A crusher's closing cylinder hangs from its body on this part. Heights are from the middle of the cylinder's eye; the part stands upright and goes in from above.

- Body: two ears with 45 mm holes, from 66 to 90 mm above and below.
- Cylinder eye: 128 mm wide, with a 45 mm bush, 40 mm long, flush at each end. It swings by 3°.
- Load: 204 kN push and 140 kN pull, within 11° of the tool's long axis.
- A 6 mm keeper plate lies on the lower ear's outer face. Its straight edge is 15.6 mm from this part's axis, on the side towards the rear of the tool. It alone must stop the part from turning and from moving endways.
- Grease is pumped in from above through an M10 × 1 nipple, 10.5 mm high, safe from rubble, and must come out between the two bushes.
- 300 a year.

Bending decides. Half the push, 102 kN, acts on the 34 mm from the middle of a bush to the middle of an ear: 3.5 kN m, or 390 MPa in a 45 mm shank. So it is 42CrMo4, turned, then induction-hardened and ground to 44.92 mm to run in the bushes.

The grease hole, 5 mm across, opens 21.5 mm above the middle, in the gap between the bushes. It faces sideways, square to the load, where bending stress is lowest. A 9 mm drilling feeds it from the head, where the nipple sits in a pocket 12 mm deep.

Near the lower end a slot, 6.5 mm high, takes the 6 mm keeper with 0.25 mm to spare above and below. Its flat is 15.5 mm from the axis, so the pin can't turn. The 62 mm head stays 1.5 mm above the upper ear, so the keeper alone sets the height even if the welded ears vary. A 3 mm neck under the head lets the grinding wheel run out.

CAD program (OpenSCAD, mm):

```openscad
/*
Rear pin.

The underside of its head is on z = 0, 91.5 mm above the middle of the cylinder's eye; +x points to the rear of the tool.
*/

$fn = 96;
eps = 0.01;

LEAD = 1;  // chamfer on the head's edge; the lead-in at the lower end is twice this
NIPPLE = [10, 1];
RUN = 0.08;
GREASE_D = 9;
GREASE_CROSS = 5;
EAR_Z = 90;
EYE_PIN = 45;
REAR_HEAD = [62, 7.5];
PIN_TAIL = 13;
PIN_NECK = [44, 3];
NIPPLE_SINK = [19, 12];
KEEPER = [70, 25, 6];
KEEPER_AT = 15.5;
// the keeper alone locates a pin; the gap under its head allows for cast and welded ears
KEEPER_PLAY = 0.25;
HEAD_GAP = 1.5;
REAR_GRIP = 2 * EAR_Z + HEAD_GAP;

// What drills and taps take out below z = 0; the last step ends in the drill's point.
module drilled(steps, point = 140) {
    last = steps[len(steps) - 1];
    rotate_extrude()
        polygon([
            [0, eps],
            for (i = [0 : len(steps) - 1])
                each [
                    [steps[i][0] / 2, i == 0 ? eps : -steps[i - 1][1]],
                    [steps[i][0] / 2, -steps[i][1]]
                ],
            [0, -last[1] - last[0] / 2 * tan(90 - point / 2)]
        ]);
}

// Where the grease comes out, below the head: 70 mm down, between the eye's two bushes, or halfway down a grip of less than 140 mm.
function grease_level(grip) = -min(grip / 2, 70);

function grease_way(head, grip) = [
    NIPPLE_SINK,
    [NIPPLE[0], NIPPLE_SINK[1] + 8],
    [GREASE_D, head[1] - grease_level(grip) + 3]
];

module pin(head, grip) {
    r = (EYE_PIN - RUN) / 2;
    keeper_slot = KEEPER[2] + 2 * KEEPER_PLAY;

    difference() {
        rotate_extrude()
            polygon([
                [0, -grip - PIN_TAIL],
                [r - 2 * LEAD, -grip - PIN_TAIL],
                [r, -grip - PIN_TAIL + 2 * LEAD],
                [r, -PIN_NECK[1]],
                [PIN_NECK[0] / 2, -PIN_NECK[1]],
                [PIN_NECK[0] / 2, 0],
                [head[0] / 2, 0],
                [head[0] / 2, head[1] - LEAD],
                [head[0] / 2 - LEAD, head[1]],
                [0, head[1]]
            ]);

        translate([0, 0, head[1]])
            drilled(grease_way(head, grip));

        translate([0, 0, grease_level(grip)])
            rotate([-90, 0, 0])
                cylinder(d = GREASE_CROSS, h = r + eps);

        translate([KEEPER_AT, -EYE_PIN / 2, KEEPER_PLAY - grip - keeper_slot])
            cube([EYE_PIN, EYE_PIN, keeper_slot]);
    }
}

pin(REAR_HEAD, REAR_GRIP);
```
